This part centres a servo motor on its machine and carries the front bearing and shaft seal. Distances run backwards from the mounting face.

- Machine: bore 80 H7, pilot 5 mm high, four M6 on a 100 mm circle at 45°, outline 90 mm square. Nothing may stand further forward than -10.
- Bearing 17 x 35 x 10 from 2 to 12, clamped by a flat ring with three M3 screws on a 46 mm circle. A circlip sweeping 24 mm turns just ahead of it.
- Seal 15 x 32 x 7; its shaft journal runs from -10 to -1.
- Brake housing: face at 7, bore 76 x 5.3 deep, sealed by an O-ring 73 x 1.5. Four M4 cap screws pass into it on a 92 mm circle, seen from the front 15° clockwise of the M6 holes, heads below the mounting face.

The bearing brings 324 N radially and 168 N forwards. Coolant splashes the front. 10,000 a year.

The pilot, the bearing and the rear spigot must share one axis, while the outline only has to clear the machine. So I die-cast it in A380 and turn the working diameters on both sides.

The bearing seat is 34.98 mm, a light press. A 2.5 mm thick shoulder with a 28 mm throat takes the forward thrust and clears the circlip by 2 mm. The seat ends at 11.8, so the bearing stands 0.2 mm proud and the ring clamps it, not the casting. The seal sits ahead of the shoulder in a nose 36.5 mm across that ends at -7.5.

The spigot is 75.96 mm, with a groove 73.6 mm across: the 1.5 mm cord is squeezed into 1.2 mm. Between bearing hub and spigot the casting is cored out, with six 3 mm ribs and three bosses for the M3 threads.

The M4 heads sink 4.3 mm, which leaves 2.7 mm of plate under them. Both rims, the head seats and the backs of the M6 holes are chamfered 0.3 mm for the fitter's hands.

CAD program (build123d, mm):

```python
"""Flange."""

from functools import cache
from math import hypot
from build123d import *
from build123d.topology import topo_explore_connected_faces

STOCK, GATE_STOCK = 0.6, 0.8  # left for the tools; more on the face that carries the gate
CAST_R = 1.5
ROOT_R = 0.8
LEAD_IN = 0.5
EDGE_BREAK = 0.3  # on the cut rims and mouths that a hand meets
PITCH = {2: 0.4, 2.5: 0.45, 3: 0.5, 4: 0.7}
CLEARANCE = {2: 2.2, 2.5: 2.9, 3: 3.4, 4: 4.5}
FLANGE, FLANGE_CORNERS, FLANGE_T, FLANGE_BLEND = 90, 116, 7, 4
RIM_STEP, RIM_STEP_AT = 0.5, 2.5
PILOT_D, PILOT_H = 80, 5
NOSE_D, NOSE_H = 36.5, 7.5
MOUNT_R, MOUNT_D, MOUNT_MOUTH = 50, 7, 8.6
SCREW_R = 46
SCREW_ANGLE = 60
HEAD_SEAT_D, HEAD_SEAT_H = 7.4, 4.3
SEAL_D = 32
SEAL_W = 7
THROAT_D = 28
SPIGOT_D, SPIGOT_FIT, SPIGOT_BORE = 76, 0.04, 70
GROOVE_D, GROOVE_W, GROOVE_AT = 73.6, 2.15, 1.35  # for an O-ring 73 x 1.5
KEEPER_R = 23
KEEPER_THREAD = 7.5
KEEPER_NIP = 0.2  # the front bearing stands proud of its seat, so that the keeper clamps even the narrowest ring
FRONT_BEARING, FRONT_BEARING_AT = (17, 35, 10), 2  # 6003 C3
RING_FIT = 0.02
KEEPER_AT = FRONT_BEARING_AT + FRONT_BEARING[2]
BOSS_AT = KEEPER_AT - KEEPER_NIP
SPIGOT_L = BOSS_AT - FLANGE_T
UP = (Align.CENTER, Align.CENTER, Align.MIN)
DOWN = (Align.CENTER, Align.CENTER, Align.MAX)


def level(z):
    return Plane.XY.offset(z)


def facing_front(z):
    return Plane((0, 0, z), x_dir=(1, 0, 0), z_dir=(0, 0, -1))


def half_section(*points):
    """A face to revolve about z, from (diameter, z) points; a third number rounds that corner."""
    with BuildSketch(Plane.XZ) as face:
        Polygon(*[(p[0] / 2, p[1]) for p in points], align=None)
        for d, z, radius in [p for p in points if len(p) == 3]:
            fillet(face.vertices().sort_by_distance((d / 2, z, 0))[0], radius)
    return face.sketch


def roots(part, inside, above=-NOSE_H):
    """The sharp hollow edges within that diameter, where ribs and bosses meet a wall."""
    def hollow(edge):
        middle = edge @ 0.5
        normals = [Face(face).normal_at(middle) for face in topo_explore_connected_faces(edge, part)]
        across = normals[0] - normals[-1]
        return across.length > 0.1 and part.is_inside(middle + across * 0.05)

    return [edge for edge in part.edges() if hypot((edge @ 0.5).X, (edge @ 0.5).Y) < inside / 2 and (edge @ 0.5).Z > above and hollow(edge)]


def rim_of(part, z):
    """The outer edge of the largest face that lies at z."""
    return part.faces().filter_by(Plane.XY).filter_by_position(Axis.Z, z - 0.01, z + 0.01).sort_by(SortBy.AREA)[-1].outer_wire()


def drill_depth(size, thread):
    return thread + 1.5 * PITCH[size] + 0.1


def blind_hole(d, depth, flat=False):
    """A drilled hole with its point, or a flat floor, down from z = 0."""
    with BuildPart() as hole:
        revolve(half_section((0, 0), (d, 0), (d, -depth), (0, -depth - (0 if flat else 0.3 * d))), Axis.Z)
    return hole.part


def tapped_hole(size, thread, flat=False):
    with BuildPart() as hole:
        add(blind_hole(size - PITCH[size], drill_depth(size, thread), flat))
        Cylinder(size / 2, thread, align=DOWN)
    return hole.part


def spigot_outline(z):
    """A spigot that rises from z, with its O-ring groove and lead-in, tip first."""
    d, tip, groove = SPIGOT_D - SPIGOT_FIT, z + SPIGOT_L, z + GROOVE_AT
    return [(d - 2 * LEAD_IN, tip), (d, tip - LEAD_IN), (d, groove + GROOVE_W), (GROOVE_D, groove + GROOVE_W), (GROOVE_D, groove), (d, groove), (d, z)]


FLANGE_FRONT = [(NOSE_D - 0.6, -NOSE_H), (NOSE_D, -NOSE_H + 0.3), (NOSE_D, -PILOT_H), (PILOT_D - 2 * LEAD_IN, -PILOT_H), (PILOT_D, -PILOT_H + LEAD_IN), (PILOT_D, 0)]
SEAL_SEAT = [(SEAL_D + 0.6, -NOSE_H), (SEAL_D, -NOSE_H + 0.6), (SEAL_D, SEAL_W - NOSE_H), (THROAT_D, SEAL_W - NOSE_H)]
FRONT_BORE = FRONT_BEARING[1] - RING_FIT
FRONT_SEAT = [(FRONT_BORE + 2 * LEAD_IN, BOSS_AT), (FRONT_BORE, BOSS_AT - LEAD_IN), (FRONT_BORE, FRONT_BEARING_AT), (THROAT_D, FRONT_BEARING_AT)]


@cache
def flange_casting():
    back, rim = FLANGE_T + GATE_STOCK, BOSS_AT + STOCK
    nose, pilot, floor = -NOSE_H - STOCK, -PILOT_H - STOCK, -0.5
    with BuildPart() as casting:
        for inset, top, bottom in ((0, back, RIM_STEP_AT), (RIM_STEP, RIM_STEP_AT, -STOCK)):
            with BuildSketch(facing_front(top)) as plate:
                Rectangle(FLANGE - 2 * inset, FLANGE - 2 * inset)
                Circle(FLANGE_CORNERS / 2 - inset, mode=Mode.INTERSECT)
                fillet(plate.vertices(), FLANGE_BLEND - inset)
            extrude(amount=top - bottom, taper=1.5)
        revolve(half_section((0, nose), (NOSE_D + 1, nose), (NOSE_D + 1.4, pilot, 0.6), (PILOT_D + 1, pilot), (PILOT_D + 1.4, -STOCK, 0.6),
                             (PILOT_D + 4, -STOCK), (PILOT_D + 4, back), (SPIGOT_D + 1.4, back, 0.6), (SPIGOT_D + 1, rim), (0, rim)), Axis.Z)
        # Cored out round the bearing hub, with six ribs and three bosses for the keeper
        revolve(half_section((41, rim), (42.4, floor, CAST_R), (SPIGOT_BORE - 1.4, floor, CAST_R), (SPIGOT_BORE, rim)), Axis.Z, mode=Mode.SUBTRACT)
        with BuildSketch(level(floor)):
            with PolarLocations(28, 6, 30):
                Rectangle(17, 3)
        extrude(amount=FLANGE_T - floor, taper=3)
        with PolarLocations(KEEPER_R, 3, 90), Locations((0, 0, floor)):
            Cone(4, 3.4, rim - floor, align=UP)
        fillet(roots(casting.part, SPIGOT_BORE + 2), ROOT_R)
        revolve(half_section((0, nose), (SEAL_D - 0.8, nose), (SEAL_D - 1.6, SEAL_W - NOSE_H - STOCK, 0.6), (THROAT_D - 0.8, SEAL_W - NOSE_H - STOCK),
                             (THROAT_D - 1.4, FRONT_BEARING_AT + STOCK), (FRONT_BEARING[1] - 1.8, FRONT_BEARING_AT + STOCK, 0.6),
                             (FRONT_BEARING[1] - 0.8, rim), (0, rim)), Axis.Z, mode=Mode.SUBTRACT)
    return casting.part


with BuildPart() as flange:
    add(flange_casting())
    revolve(half_section((0, -15), (0, -NOSE_H), *FLANGE_FRONT, (130, 0), (130, -15)), Axis.Z, mode=Mode.SUBTRACT)
    revolve(half_section((0, 20), (0, BOSS_AT), *spigot_outline(FLANGE_T), (130, FLANGE_T), (130, 20)), Axis.Z, mode=Mode.SUBTRACT)
    revolve(half_section((0, -NOSE_H), *SEAL_SEAT, *FRONT_SEAT[::-1], (0, BOSS_AT)), Axis.Z, mode=Mode.SUBTRACT)
    for face in (0, FLANGE_T):
        chamfer(rim_of(flange.part, face).edges(), EDGE_BREAK)
    with Locations(facing_front(0)):
        with PolarLocations(MOUNT_R, 4, 45):
            CounterSinkHole(MOUNT_D / 2, MOUNT_MOUTH / 2, FLANGE_T, 90)
        with PolarLocations(SCREW_R, 4, -SCREW_ANGLE):
            CounterBoreHole(CLEARANCE[4] / 2, HEAD_SEAT_D / 2, HEAD_SEAT_H, FLANGE_T)
            CounterSinkHole(HEAD_SEAT_D / 2, HEAD_SEAT_D / 2 + EDGE_BREAK, HEAD_SEAT_H, 90)
    with Locations(level(FLANGE_T)), PolarLocations(MOUNT_R, 4, 45):
        CounterSinkHole(MOUNT_D / 2, MOUNT_D / 2 + EDGE_BREAK, FLANGE_T, 90)
    with Locations(level(BOSS_AT)), PolarLocations(KEEPER_R, 3, 90):
        add(tapped_hole(3, KEEPER_THREAD), mode=Mode.SUBTRACT)

result = flange.part
```
